A toothed belt drives the strain wave unit that bends a robot's wrist. We need the pulley on the unit's input.

Datum is the end face of the unit's hollow input shaft, counting outward. The shaft is 42 mm across with a 29 mm bore, and has six M3 threads on a 35.5 mm circle. Nothing passes through the bore.

The belt has round teeth at 5 mm pitch (HTD 5M) and is 9 mm wide. Its middle runs at 5.5. It comes from a flanged 32-tooth pulley 140 mm away, and the ratio is 1:1. The belt is endless and goes on after both pulleys, sideways from outside, with about 5 mm of slack in its length. An idler midway, pressed on the belt's back, then takes up the slack. The cover's inside is at 20.7.

Peak torque is 1.7 N·m before losses, and speed 4,800 rpm. The space is dry. Yearly need: 400.

A ratio of 1:1 means 32 grooves, 49.8 mm over the tips. The belt pulls with 1.7 / 0.0255 = 67 N, so aluminium is strong enough, and it adds little inertia at 4,800 rpm. The blank is turned from 6061-T6 bar, and the grooves are milled one by one.

There are no flanges. With so little slack the belt couldn't climb over one, and the flanged pulley at the other end already guides it. The toothed face is 12 mm wide and leaves 1 mm beside the belt inside and 2 mm outside.

A spigot of 28.96 mm, 8 mm long, centres the pulley in the shaft's bore. Six M3 screws pass through the full width into the shaft's threads. About 3 mm of metal stays between their holes and the groove roots. The heads end at 15, 5.7 mm short of the cover.

The model, in build123d:

```python
"""Bend pulley."""

from math import cos, pi, radians, sin, sqrt
from typing import NamedTuple
from build123d import *

PITCH = {3: 0.5, 4: 0.7, 5: 0.8, 6: 1, 8: 1.25, 10: 1.5, 12: 1.75, 14: 1, 16: 2, 20: 2.5, 23: 1, 32: 1.5, 40: 1.5}  # ISO 261; M14 and all over M20 are fine
CLEARANCE = {3: 3.4, 4: 4.5, 5: 5.5, 6: 6.6, 8: 9, 10: 11, 12: 13.5, 16: 17.5}  # ISO 273
HEAD = {3: (5.5, 2.5), 4: (7, 3), 5: (8.5, 4), 6: (10, 5), 8: (13, 6), 10: (16, 8), 12: (18, 10), 16: (24, 14)}  # ISO 4762: head, key


class Bolts(NamedTuple):
    """Cap screws of class 12.9, set with threadlocker, at spots of a joint face; grip is the length that they clamp."""
    spots: tuple
    d: int
    grip: float
    length: int

    @property
    def thread(self):
        return self.length - self.grip + 1.5 * PITCH[self.d]

    @property
    def drilled(self):
        return self.thread + 2 * PITCH[self.d]

    @property
    def core(self):
        return round(self.d - PITCH[self.d], 1)

    @property
    def sink(self):
        return HEAD[self.d][0] + (1 if self.d < 8 else 2)


class Wave(NamedTuple):
    """A hollow strain wave unit with its crossed roller bearing. Its input ends tail behind its seat."""
    rating: str
    flange: int
    body: int
    depth: float
    out: int
    tail: float
    output: int
    shaft: int
    bore: int
    hub: int
    case_bolts: Bolts
    output_bolts: Bolts
    input_bolts: Bolts
    grams: tuple


def polar(radius, angle):
    return radius * cos(radians(angle)), radius * sin(radians(angle))


def on_circle(d, angles):
    return tuple(polar(d / 2, a) for a in angles)


def circle_of(d, count, start=0):
    return on_circle(d, [start + k * 360 / count for k in range(count)])


def stepped(*steps):
    """Points (r, z) of a run of cylinders, each given as (diameter, from, to)."""
    return [(d / 2, z) for d, start, end in steps for z in (start, end)]


def filled(contour):
    """A contour (r, z) closed to the axis."""
    return [(0, contour[0][1]), *contour, (0, contour[-1][1])]


EDGE = 0.5  # of turned pieces
SLIP = 0.04
SPIGOT = 5
BEND_UNIT = Wave("hollow-shaft strain wave reducer with output bearing, size 25, 80 to 1, 63 N m",
                 flange=115, body=90, depth=27.5, out=21, tail=33.5, output=76, shaft=35, bore=29, hub=42,
                 case_bolts=Bolts(circle_of(102, 12), 4, 9, 16), output_bolts=Bolts(circle_of(57, 12), 4, 7, 12),
                 input_bolts=Bolts(circle_of(35.5, 6), 3, 12, 16), grams=(1450, 430, 190))
BELT_PITCH = 5
BELT_LAND = 0.57
PULLEY_TEETH = 32
PULLEY_R = PULLEY_TEETH * BELT_PITCH / (2 * pi) - BELT_LAND
GROOVE_R = 1.56
GROOVE_DEPTH = 2.16
GROOVE_FLARE = 14
GROOVE_TIP = 0.48
BEND_PULLEY_SPIGOT = 8
BEND_PULLEY = [(0, -BEND_PULLEY_SPIGOT), *stepped((BEND_UNIT.bore - SLIP, -BEND_PULLEY_SPIGOT, 0), (2 * PULLEY_R, 0, BEND_UNIT.input_bolts.grip)), (0, BEND_UNIT.input_bolts.grip)]


def outline(points, radius=0):
    """A polygon with rounded corners."""
    area = sum(a[0] * b[1] - a[1] * b[0] for a, b in zip(points, [*points[1:], points[0]]))
    with BuildSketch() as sketch:
        Polygon(*(points if area > 0 else points[::-1]), align=None)
        if radius:
            fillet(sketch.vertices(), radius)
    return sketch.sketch


def spun(profile):
    """A profile (r, z) revolved about z."""
    with BuildPart() as body:
        revolve(Plane.XZ * outline(profile), Axis.Z)
    return body.part


def broken(profile):
    """A turned profile, anticlockwise, with its square outside corners chamfered."""
    points = []
    for before, corner, after in zip([profile[-1], *profile], profile, [*profile[1:], profile[0]]):
        a, b = Vector(corner) - Vector(before), Vector(after) - Vector(corner)
        if corner[0] > 0 and a.normalized().cross(b.normalized()).Z > 0.99:
            size = min(EDGE, 0.3 * a.length, 0.3 * b.length)
            points += [tuple(Vector(corner) + way.normalized() * size)[:2] for way in (-a, b)]
        else:
            points.append(corner)
    return points


def turned(profile):
    return spun(broken(profile))


def cut(shape, face=Pos(), spots=((0, 0),)):
    add([face * Pos(spot) * shape for spot in spots], mode=Mode.SUBTRACT)


def cleared(face, bolts, sink=0):
    """Clearance holes over a joint face, counterbored so far over the heads' seat."""
    steps = [(CLEARANCE[bolts.d], -SPIGOT, bolts.grip)] + [(bolts.sink, bolts.grip, bolts.grip + sink)] * bool(sink)
    cut(spun(filled(stepped(*[(d, max(start, 0), end) for d, start, end in steps]))), face, bolts.spots)


def groove_flank():
    """One side of a pulley's groove on +x: where its round root ends, where the tip radius starts, and where that meets the rim."""
    centre, along, across = Vector(PULLEY_R - GROOVE_DEPTH + GROOVE_R, 0), Vector(polar(1, GROOVE_FLARE)), Vector(polar(1, GROOVE_FLARE + 90))
    root = centre + across * GROOVE_R
    tip = root + along * (sqrt((PULLEY_R - GROOVE_TIP) ** 2 - (root.dot(across) + GROOVE_TIP) ** 2) - root.dot(along))
    return [(spot.X, spot.Y) for spot in (root, tip, (tip + across * GROOVE_TIP).normalized() * PULLEY_R)]


def pulley_grooves(start, end):
    root, tip, rim = groove_flank()
    with BuildSketch() as groove:
        with BuildLine():
            RadiusArc((PULLEY_R - GROOVE_DEPTH, 0), root, GROOVE_R)
            Line(root, tip)
            RadiusArc(tip, rim, -GROOVE_TIP)
            Polyline(rim, (PULLEY_R + 1, rim[1]), (PULLEY_R + 1, 0))
            mirror(about=Plane.XZ)
        make_face()
    with BuildSketch(Plane.XY.offset(start)) as grooves:
        with PolarLocations(0, PULLEY_TEETH):
            add(groove.sketch)
    extrude(grooves.sketch, end - start, dir=(0, 0, 1), mode=Mode.SUBTRACT)


with BuildPart() as pulley:
    add(turned(BEND_PULLEY))
    pulley_grooves(0, BEND_UNIT.input_bolts.grip)
    cleared(Pos(), BEND_UNIT.input_bolts)

result = pulley.part
```
